- In a heavy robot a crank and the lower arm turn about one shoulder axis. This piece joins them: fixed to the crank, it carries a bearing inside the arm's hub.
- Datum: the crank's hub face, z = 0, positive toward the arm.
- Crank (ductile iron): recess 220 mm across and 8 mm deep; behind it a wall 22 mm thick, reachable from its far side.
- Arm: lip seal 220 × 250 × 15 at z = 10 to 25, its lip toward the crank, at z = 12; full-complement roller bearing 200 × 250 × 24 at z = 33 to 57. The arm's housing is closed at z = 61.
- Load: up to 170 kN radially at the bearing. The joint swings slowly, in grease.
- The arm is slipped over this piece with seal and bearing already in it.
- Volume: 400 a year.

Both the seal and the bearing need ground steel, which a large iron crank can't offer cheaply. So the journal is a separate turning in 42CrMo4, with its two running diameters ground.

It steps from 220 mm, which fits the recess and serves as the seal's track, to 200 mm for the bearing. The step at z = 33 locates the inner ring, and the end is flush with it at z = 57. A taper down to 213 mm leads the seal's lip on.

A 120 mm bore from the crank's side saves weight. It stops 16 mm short of the end, so grease can't pass through.

Twelve M16 threads on a 164 mm circle take screws through the crank's wall. The load acts 53 mm from the joint: 170 × 0.053 = 9 kN m, or at most 4 × 9 / (12 × 0.164) = 18 kN a screw.

The part in OpenSCAD (millimetres):

```openscad
// Crank journal. Here z = 0 lies 52 mm from the crank's hub face, toward the arm: add 52 to get the brief's z.

$fn = 96;
eps = 1;

PUSH = 0.01;
PITCH = 2;  // M16, ISO 261

CRANK_BEARING_BORE = 200;
CRANK_BEARING_WIDTH = 24;
CRANK_SEAL_BORE = 220;
CRANK_BEARING_Y = -19;
CRANK_SEAT_Y = CRANK_BEARING_Y + CRANK_BEARING_WIDTH;
GAP = 52;
JOURNAL_PILOT = 8;
JOURNAL_FOOT = -GAP - JOURNAL_PILOT;

edge = 1;  // lead-in on the outer corners
less = 7;  // the 20 degree lead-in of DIN 3760, on the diameter
bore_d = 120;
bore_end = CRANK_SEAT_Y - 16;

// journal screws
screws = 12;
screw_pitch_d = 164;
screw_size = 16;
screw_depth = 28;

module journal() {
    seal_r = CRANK_SEAL_BORE / 2;
    seat_r = (CRANK_BEARING_BORE - PUSH) / 2;
    bore_r = bore_d / 2;
    rotate_extrude($fn = 360)
        polygon([
            // bore
            [0, bore_end],
            [bore_r, bore_end],
            [bore_r, JOURNAL_FOOT + edge],
            [bore_r + edge, JOURNAL_FOOT],
            // seal track
            [seal_r - edge, JOURNAL_FOOT],
            [seal_r, JOURNAL_FOOT + edge],
            [seal_r, CRANK_BEARING_Y - 1.4 * less],
            [seal_r - less / 2, CRANK_BEARING_Y],
            // bearing seat
            [seat_r, CRANK_BEARING_Y],
            [seat_r, CRANK_SEAT_Y - edge],
            [seat_r - edge, CRANK_SEAT_Y],
            [0, CRANK_SEAT_Y]
        ]);
}

// A tapped hole that goes up from z = 0, with its drilled pilot hole.
module tapped_hole(size, depth, pitch) {
    translate([0, 0, -eps]) {
        cylinder(d = size, h = depth + eps);
        cylinder(d = size - pitch, h = depth + 2.5 * pitch + eps);
    }
}

difference() {
    journal();
    for (k = [0 : screws - 1])
        rotate([0, 0, 360 * k / screws])
            translate([screw_pitch_d / 2, 0, JOURNAL_FOOT])
                tapped_hole(screw_size, screw_depth, PITCH);
}
```
